- Upper bearing for a slim turning mast that carries a boat's camera.
- Mast: Ø6 mm painted aluminium tube, upright; it swings 180° at up to 300°/s.
- Housing: a plastic base with a bore of Ø8.5 mm, 7.5 mm deep, that opens downward into a wider room of Ø16 mm. The mast leaves through a Ø6.5 mm hole above the bore.
- A rubber ring, 6 mm bore and 1.5 mm cord, lies at the top end of the bore, round the mast, and needs 2 mm of height.
- Below, the top of the mast's hub turns 1.2 mm under the room's ceiling.
- Side load: a 20 N knock at the mast's head becomes about 250 N here.
- Damp, no regular oiling.
- Yearly need: 2.

Acetal runs without oil and hardly swells in damp, which suits a slow bearing that nobody oils. At two a year it is turned from bar.

The bore is turned to 6.1 mm, 0.1 mm over the mast. The seat is 8.55 mm, a light press in the 8.5 mm bore, with a small taper at its end to start it. The press closes the bush's own bore by 0.03 to 0.05 mm, so 0.05 to 0.07 mm of play is left, enough for the mast to turn freely. The mast must measure 6 mm over its paint: a coat of 0.04 mm on a 6 mm tube adds 0.08 mm and would take up all the play. The seat is 5.5 mm long and leaves the rubber ring its 2 mm.

A flange of Ø12 x 1 mm stops against the ceiling of the room and sets the depth. It ends 0.2 mm above the hub, so the bush cannot work its way out even if the press loosens.

With the flange the bearing is 6.5 mm long. The 250 N knock gives 250 / (6 x 6.5) = 6.4 MPa, a small part of what acetal carries for a moment.

The part in build123d (millimetres):

```python
"""Mast bush."""

from build123d import *

BUSH_SEAT_D = 8.5
FLANGE_T = 1
MAST_D = 6
MAST_BUSH = (MAST_D + 0.1, BUSH_SEAT_D + 0.05, 12, 5.5)  # bore, seat, flange, length


def revolved(profile):
    """A solid of revolution about z from corners (radius, z)."""
    with BuildPart(mode=Mode.PRIVATE) as part:
        with BuildSketch(Plane.XZ):
            Polygon(*profile, align=None)
        revolve(axis=Axis.Z)
    return part.part


def bush_profile(bore, seat, flange, length):
    """A flanged bush: the flange below z = 0, a lead-in on the seat and in the bore."""
    r, s, f = bore / 2, seat / 2, flange / 2
    return [(r + 0.2, -FLANGE_T), (f, -FLANGE_T), (f, 0), (s, 0), (s, length - 0.5), (s - 0.25, length), (r, length), (r, 0.2 - FLANGE_T)]


with BuildPart() as bush:
    add(revolved(bush_profile(*MAST_BUSH)))

result = bush.part
```
